- Rear wall of a forklift's battery well. It joins two side plates, inner faces at ±526 mm, and carries ballast and steering.
- Heights are from the floor, widths from the centreline, in mm.
- Welded neighbours: well floor 110–135; battery rails ±436, from 375 up; ballast ledges ±204, tops at 377; steering deck 440–465, ±144 wide; its gussets at ±124–140, up to 720; hood hinge and spring lugs, up to 900.
- Ballast packs: M24 at ±340, heights 326 and 568, each up to 7 high or low. Ballast shell: M16 at ±479, heights 200 and 520.
- Above 605, covers limit the width to ±500. Their M6 screws come from the sides, at 650 and 810. Rear deck: M6 at ±300, height 878.
- 92 mm fan at −194, height 300; M4 on an 82.5 square.
- Cable looms cross near the centre, at 600–700 and 790–860.
- Load: 1.1 t of ballast; 16 kN upward, 241 behind the wall.
- 300 a year.

One flat plate can be wall, ballast carrier and root of the steering deck, so I cut it by laser from 19.05 mm S355 and weld it in. The wheels' push gives 16 kN × 0.241 m = 3.9 kNm at the deck's root, and the gussets spread it up to 720 mm.

- The M24 holes are slots 28 mm wide and 42 mm high. A bolt can stand 7 mm either side of the middle, which takes up the packs' height error.
- The shell's M16 bolts have 18.5 mm round holes.
- Two loom windows, 220 mm wide with 20 mm corners, lie above the deck. They end 14 mm short of the gussets, so those welds stay on whole plate.
- The fan blows through an 86 mm hole.
- The plate steps in from ±526 to ±500 mm at 605 mm. Its edges are thick enough to take the covers' M6 threads directly, so no brackets are needed.

The model, in build123d:

```python
"""Rear bulkhead."""

import math
from functools import cache
from build123d import *

def tan(degrees):
    return math.tan(math.radians(degrees))


def grid(us, vs):
    return [(u, v) for u in us for v in vs]


def span(size, middle=0):
    return middle - size / 2, middle + size / 2


def oblong(us, vs, radius=0):
    return [(us[0], vs[0], radius), (us[1], vs[0], radius), (us[1], vs[1], radius), (us[0], vs[1], radius)]


def mirrored(half, across=0):
    """A whole outline from its half; across is the coordinate that changes sign."""
    return [*half, *(tuple(-c if k == across else c for k, c in enumerate(corner)) for corner in half[::-1] if corner[across])]


T5 = 4.76
T19 = 19.05
T38 = 38.1
T102 = 101.6
PITCH = {3: 0.5, 4: 0.7, 5: 0.8, 6: 1, 8: 1.25, 10: 1.5, 12: 1.75, 16: 2, 20: 2.5, 24: 3}
CLEAR = {3: 3.4, 4: 4.5, 5: 5.5, 6: 6.6, 8: 9, 10: 11, 12: 13.5, 16: 17.5}
BODY_Y = 545
BELLY_Z = 110
WALL_Y = BODY_Y - T19
SEAM_X, SEAM_Z, CREASE_ANGLE = 1310, 640, 14  # the crease is the side plates' top edge: it rises toward the rear at this angle and ends at this point
WELL_END = 1190
PANEL_Y = 505
WELL_Y = PANEL_Y - T5
REAR_WALL_TOP = 900
REAR_WINDOWS = [(span(220), (600, 700)), (span(220), (790, 860))]
WEIGHT_TOP = 770
WEIGHT_WALL = 36
SLAB_BOLT_Y = 340
SLAB_GAP = 14
SLAB_SLOT = (28, 7)
SLAB_THICK = (T102, T102, T38, T102, T102, T102)
SLAB_Z = [WEIGHT_TOP - WEIGHT_WALL - SLAB_GAP - sum(SLAB_THICK[k:]) for k in range(len(SLAB_THICK))]
WEIGHT_BOLTS = grid(span(2 * SLAB_BOLT_Y), [SLAB_Z[k] + T102 / 2 for k in (1, 4)])
SHELL_BOLTS = grid(span(2 * (WELL_Y - 3) - WEIGHT_WALL), (200, 520))
WELL_SCREW_Z = (650, 810)
REAR_DECK_SCREWS = grid(span(600), (878,))
FAN_SIZE = 92
FAN_HOLES = grid(span(82.5), span(82.5))
WAY = {"x": Vector(1, 0, 0), "y": Vector(0, 1, 0), "z": Vector(0, 0, 1)}
CUT = Mode.SUBTRACT


def spot(axis, at, u, v):
    """A point on the plane square to that axis: u and v are the other two coordinates, in the order x, y, z."""
    return Vector({"x": (at, u, v), "y": (u, at, v), "z": (u, v, at)}[axis])


def centre_line(corners, closed=False):
    """Lines and tangent arcs through corners (x, y, z, radius)."""
    points, runs, edges = [Vector(c[:3]) for c in corners], [], []
    for k, (corner, p) in enumerate(zip(corners, points)):
        if len(corner) < 4 or not corner[3]:
            runs.append([p])
            continue
        back, on = (points[k - 1] - p).normalized(), (points[(k + 1) % len(points)] - p).normalized()
        half, r = math.acos(back.dot(on)) / 2, corner[3]
        runs.append([p + back * (r / math.tan(half)), p + (back + on).normalized() * (r / math.sin(half) - r), p + on * (r / math.tan(half))])
    for k, run in enumerate(runs):
        following = runs[(k + 1) % len(runs)][0]
        if len(run) == 3:
            edges.append(Edge.make_three_point_arc(*run))
        if (closed or k < len(runs) - 1) and (following - run[-1]).length > 1e-6:
            edges.append(Edge.make_line(run[-1], following))
    return Wire(edges)


def sketch(axis, at, corners):
    """A closed outline of corners (u, v, radius) on the plane square to that axis."""
    with BuildSketch({"x": Plane.YZ.offset(at), "y": Plane.XZ.offset(-at), "z": Plane.XY.offset(at)}[axis], mode=Mode.PRIVATE) as outline:
        make_face(centre_line([(c[0], c[1], 0, *c[2:]) for c in corners], closed=True).edges())
    return outline.sketch


def prism(axis, start, end, corners, mode=Mode.ADD):
    extrude(sketch(axis, start, corners), end - start, dir=WAY[axis], mode=mode)


def seats(axis, at, centres, way=1):
    """Places whose z points along the axis (way -1: against it)."""
    return [Location(Plane(spot(axis, at, *c), WAY["y" if axis == "x" else "x"], WAY[axis] * way)) for c in centres]


def boss(axis, start, end, diameter, centres=((0, 0),), mode=Mode.ADD):
    with Locations(*seats(axis, (start + end) / 2, centres)):
        Cylinder(diameter / 2, abs(end - start), mode=mode)


def drill(axis, start, end, diameter, centres=((0, 0),)):
    boss(axis, start, end, diameter, centres, CUT)


def tap(axis, face, depth, size, centres=((0, 0),)):
    """Blind tapped holes, drilled three pitches deeper; a negative depth goes against the axis."""
    core, deep = round(size - PITCH[size] + 0.01, 1) / 2, abs(depth) + 3 * PITCH[size]
    hole = Solid.revolve(sketch("y", 0, [(0, 0), (size / 2, 0), (size / 2, abs(depth)), (core, abs(depth)), (core, deep), (0, deep + 0.6 * core)]).face(), 360, Axis.Z)
    with Locations(*seats(axis, face, centres, math.copysign(1, depth))):
        add(hole, mode=CUT)


def slot(axis, start, end, width, travel, centres):
    """Upright slots in which a bolt can stand so far either side of the middle."""
    for u, v in centres:
        prism(axis, start, end, oblong(span(width, u), span(width + 2 * travel, v), width / 2), CUT)


def within(outer, inner):
    return [a * b for a in outer for b in inner]


def on_top(places, height, centres):
    return within(places, seats("z", height, centres))


def under(axis, places, centres=((0, 0),)):
    """Where the holes of units at these places fall on the plate that carries them."""
    return [tuple(c for name, c in zip("xyz", at.position) if name != axis) for at in on_top(places, 0, centres)]


def crease(x):
    return SEAM_Z + (x - SEAM_X) * tan(CREASE_ANGLE)


@cache
def make_rear_bulkhead():
    shoulder = crease(WELL_END) - 5
    with BuildPart() as wall:
        prism("x", 0, T19, mirrored([(WALL_Y, BELLY_Z), (WALL_Y, shoulder), (WELL_Y, shoulder), (WELL_Y, REAR_WALL_TOP)]))
        for ys, zs in REAR_WINDOWS:
            prism("x", 0, T19, oblong(ys, zs, 20), CUT)
        slot("x", 0, T19, *SLAB_SLOT, WEIGHT_BOLTS)
        drill("x", 0, T19, CLEAR[16] + 1, SHELL_BOLTS)
        drill("x", 0, T19, FAN_SIZE - 6, under("x", FAN_AT))
        drill("x", 0, T19, 4, under("x", FAN_AT, FAN_HOLES))
        drill("x", 0, T19, 6, REAR_DECK_SCREWS)
        for side in (-1, 1):
            tap("y", side * WELL_Y, -side * 14, 6, grid((T19 / 2,), WELL_SCREW_Z))
    return wall.part


FAN_AT = seats("x", WELL_END, [(-194, 300)], -1)

result = make_rear_bulkhead()
```
